- Gives a small indoor robot car its grip on tables, floors and the edges of 2 mm mats.
- Datum: the inner edge of the rim, on the wheel's axis.
- Rim: 14 mm wide. Seats of 17.8 mm diameter run from 0 to 2.5 mm and from 11.5 to 14 mm; a band between them rises to 19.2 mm.
- The axle runs 15.2 mm above the floor.
- Outward there is room to 20 mm from the datum; inward the nearest brick is 3.6 mm away.
- Each wheel carries 0.5 N. A jammed wheel sees 0.049 N m, and the tyre should not creep round the rim.
- A child stretches it on by hand, without glue.
- It should leave no marks on furniture.
- 40,000 a year.

With only 0.5 N on the wheel, grip has to come from a soft surface, so I choose TPE. It can be injection-moulded like the kit's hard plastics, without a curing step.

The axle height sets the diameter at 30.4 mm, and the width follows the rim's 14 mm. The two beads have a 17.1 mm bore, so the seats stretch them by 4%. That tension grips the rim, and the band between the beads keeps the tyre central. Whether it holds 0.049 N m without creeping must be tested.

Inside, a 23 mm hollow leaves 3.7 mm of tread, which can give over an edge. The tread has two rows of 20 blocks, 1.3 mm deep and staggered by half a step, beside a 0.7 mm middle rib that keeps contact continuous.

The grooves open toward the sides, so each mould half draws off along the axle. Rounded corners in the hollow help as the tyre is stripped off its one-piece core, which stretches the beads by 35%.

The model, in CadQuery:

```python
"""Tyre."""

import cadquery as cq

TYRE_D, TYRE_W, TYRE_SHOULDER_D, TYRE_EDGE_D, TYRE_SIDE_D = 30.4, 14.0, 30.1, 27.6, 26.8
TREAD_BLOCKS, TREAD_DEPTH, TREAD_RIB, TYRE_SHOULDER, BEAD_CHAMFER = 20, 1.3, 0.7, 2.6, 0.5
TYRE_WALL, TYRE_ROOM_D, TYRE_ROOM_R, TYRE_STRETCH = 2.5, 23.0, 1.5, 0.7
RIM_D = 17.8


def turned(points):
    """A half section (radius, height) to revolve."""
    return cq.Workplane("XZ").polyline(points).close()


seat, room, crown, middle = (RIM_D - TYRE_STRETCH) / 2, TYRE_ROOM_D / 2, TYRE_D / 2, TYRE_W / 2
half = [(room, TYRE_WALL), (seat, TYRE_WALL), (seat, BEAD_CHAMFER), (seat + BEAD_CHAMFER, 0), (TYRE_EDGE_D / 2, 0), (TYRE_SHOULDER_D / 2, TYRE_SHOULDER)]
groove = [(TYRE_SIDE_D / 2, 0), (crown - TREAD_DEPTH - 0.1, TYRE_SHOULDER), (crown - TREAD_DEPTH, middle - TREAD_RIB / 2), (TYRE_D, middle - TREAD_RIB / 2), (TYRE_D, 0)]
flipped = lambda points: [(r, TYRE_W - z) for r, z in reversed(points)]
step = 360 / TREAD_BLOCKS

tyre = (
    cq.Workplane("XZ")
    .polyline(flipped(half) + half)
    .threePointArc((crown, middle), flipped(half)[0])
    .close()
    .revolve(360, (0, 0), (0, 1))
    .edges("%CIRCLE")
    .filter(lambda e: abs(e.radius() - room) < 1e-6)
    .fillet(TYRE_ROOM_R)
)
for points, start in ((groove, 0), (flipped(groove), step / 2)):  # two staggered rows of blocks beside a middle rib
    gap = turned(points).revolve(step / 2, (0, 0), (0, 1)).val()
    row = [gap.rotate((0, 0, 0), (0, 0, 1), start + k * step - step / 4) for k in range(TREAD_BLOCKS)]
    tyre = tyre.cut(cq.Compound.makeCompound(row))

result = tyre
```
